Above the two doors on each side of an aluminium cargo box runs a rail that holds the doors' upper pivots and the roof's edge. It fits between two corner posts 1158 mm apart, and a roof bow with a post under it supports its middle. Each pivot foot lies against the rail's underside, 10 mm in from the box's outer face, and has two threaded M5 holes, 15 and 55 mm from the corner post. Its screws must come from above. Someone may lean on the roof's edge with 300 N. The rail may take up to 30 mm inward and 25 mm of height. Output is 600 rails a year.

Halfway between post and bow, 300 N bends the rail by 300 × 579 / 4 = 43 N·m. A tube 30 wide, 20 high and 2 thick has a section modulus of 1050 mm³, so the stress is 41 MPa. That is low enough even for 6063 softened by welding. The low section leaves more height for the door opening.

The pivot screws sit inside the tube. Each has a 5.5 mm hole in the lower wall and a 10 mm hole straight above it, through which head and key pass. All lie 5 mm outboard of the tube's middle, where the pivots need them.

The four pairs mirror about the middle, so one rail fits both sides of the box. It is stock tube, sawn square and drilled in a jig before welding.

The part in FreeCAD (millimetres):

```python
"""Box head rail. It runs along z from one corner post to the other; +Y points down to the doors and +X out of the box."""

import FreeCAD as App
import Part
from FreeCAD import Vector

BOX_Y = (256, 1458)
SHEET_T = 2
BOX_TUBE, BOX_SLIM, BOX_WALL = 30, 20, 2
OPENING_Y = (BOX_Y[0] + SHEET_T + BOX_SLIM, BOX_Y[1] - SHEET_T - BOX_SLIM)
DOOR_GAP = 3
DOOR_PIVOT = (10, 12)
PIVOT_SCREWS = (0, 40)

WAYS = {"+X": Vector(1, 0, 0), "-X": Vector(-1, 0, 0), "+Y": Vector(0, 1, 0), "-Y": Vector(0, -1, 0)}


def rod(d, start, end):
    """A cylinder between two points."""
    way = end - start
    return Part.makeCylinder(d / 2, way.Length, start, way)


def rounded_bar(w, h, r, length):
    """A bar along z from 0, with its long edges rounded."""
    bar = Part.makeBox(w, h, length, Vector(-w / 2, -h / 2, 0))
    return bar.makeFillet(r, [e for e in bar.Edges if e.BoundBox.ZLength > length / 2])


def tube(section, length, holes=()):
    """A sawn tube along z from 0; section is (w, h, wall). A hole is (z, wall "+X" and so on, d, through both walls, sideways offset)."""
    w, h, wall = section
    part = rounded_bar(w, h, 1.5 * wall, length)
    part = part.cut(rounded_bar(w - 2 * wall, h - 2 * wall, 0.5 * wall, length))
    for z, side, d, through, off in holes:
        way = WAYS[side]
        middle = Vector(abs(way.y) * off, abs(way.x) * off, z)
        start = middle - way * (h + w) if through else middle
        part = part.cut(rod(d, start, middle + way * (h + w)))
    return part


SLIM = (BOX_TUBE, BOX_SLIM, BOX_WALL)
SIDE_L, PIVOT_IN = OPENING_Y[1] - OPENING_Y[0], DOOR_GAP + DOOR_PIVOT[1]

off = BOX_TUBE / 2 - DOOR_PIVOT[0]

holes = [
    (z, side, d, False, off)
    for x in PIVOT_SCREWS
    for z in (PIVOT_IN + x, SIDE_L - PIVOT_IN - x)
    for side, d in (("+Y", 5.5), ("-Y", 10))
]

result = tube(SLIM, SIDE_L, holes)
Part.show(result)
```
